A cook presses this button on top of a hand mixer to throw out the beaters. It moves 7 mm up and down in a 15.9 mm round hole, between two fixed stops: heights run from the underside of the upper one, with the lower stop 9.15 mm down and the mixer's outer skin 10.6 mm up. The hole goes through the upper stop, 1.4 mm thick, and the skin, 2.2 mm thick, with open space between them. Below it stands a sliding stem of 7 x 3.6 mm, whose shoulder is 5.4 mm up at rest and carries a 3.8 mm pin, 5 mm long; a spring under the stem pushes up with 3 to 7 N. The thumb may press with 60 N, and the button must not come out or tilt enough to jam.

The two stops call for a flange, and the stem calls for a socket, so the button is a hollow cap with both. It is moulded in red ABS, which makes it easy to find.

The body is 15.5 mm across at the flange, 0.2 mm clear of its hole all round, and tapers to 15 mm at the rim, 0.45 mm clear. It is 16 mm tall, so that at rest both the upper stop and the skin guide its long skirt. At full stroke the rim is 2.5 mm below the skin's underside, and only the upper stop and the pin steady the button. The rim can then stray about 0.7 mm: 0.35 mm of play at the stop, and 0.3 mm of lean on the pin over the 5 mm above it. Its 0.45 mm of room and 1 mm rounding lead it back into the skin's hole. The 18.5 mm flange is 2 mm thick. It catches under the upper stop and lands on the lower one, which ends the stroke.

Inside, a short tube with a 4 mm bore takes the pin. Its end sits on the stem's shoulder, so the thumb's force goes straight down the middle. The skirt is about 1.5 mm thick and the top is slightly domed. At rest it stands 3.3 mm above the skin, so at full stroke the thumb follows it a little way into the hole. The gate is on the flange, out of sight.

The part in CadQuery (millimetres):

```python
"""Eject button. Heights run from the flange's underside, which at rest is 2.1 mm below the upper stop's underside."""

import math

import cadquery as cq

BUTTON_D = 15.5
BUTTON_Z = 78
BUTTON_H = 16
FLANGE_D = 18.5
FLANGE_T = 2
CAP_T = 2
TENON_D = 4
TENON_L = 5
CAP_Z = BUTTON_Z + BUTTON_H - 1 - CAP_T

r, cap = BUTTON_D / 2, CAP_Z - BUTTON_Z

# domed top, 1 mm lower at the rim than in the middle
dome_r = ((r - 0.25) ** 2 + 1) / 2
mid = math.asin((r - 0.25) / dome_r) / 2

result = (
    cq.Workplane("XZ")
    .moveTo(0, BUTTON_H)
    .threePointArc(
        (dome_r * math.sin(mid), BUTTON_H - dome_r * (1 - math.cos(mid))),
        (r - 0.25, BUTTON_H - 1),
    )
    .lineTo(r, FLANGE_T)
    # flange and socket
    .lineTo(FLANGE_D / 2 - 0.05, FLANGE_T)
    .lineTo(FLANGE_D / 2, 0)
    .lineTo(r - 1.5, 0)
    .lineTo(r - 1.75, cap)
    .lineTo(3.7, cap)
    .lineTo(3.6, cap - TENON_L - 0.5)
    .lineTo(TENON_D / 2 + 0.1, cap - TENON_L - 0.5)
    .lineTo(TENON_D / 2, cap)
    .lineTo(0, cap)
    .close()
    .revolve(360, (0, 0), (0, 1))
    # rim of the dome
    .edges(cq.selectors.NearestToPointSelector((0, 0, BUTTON_H - 1)))
    .fillet(1)
)
```
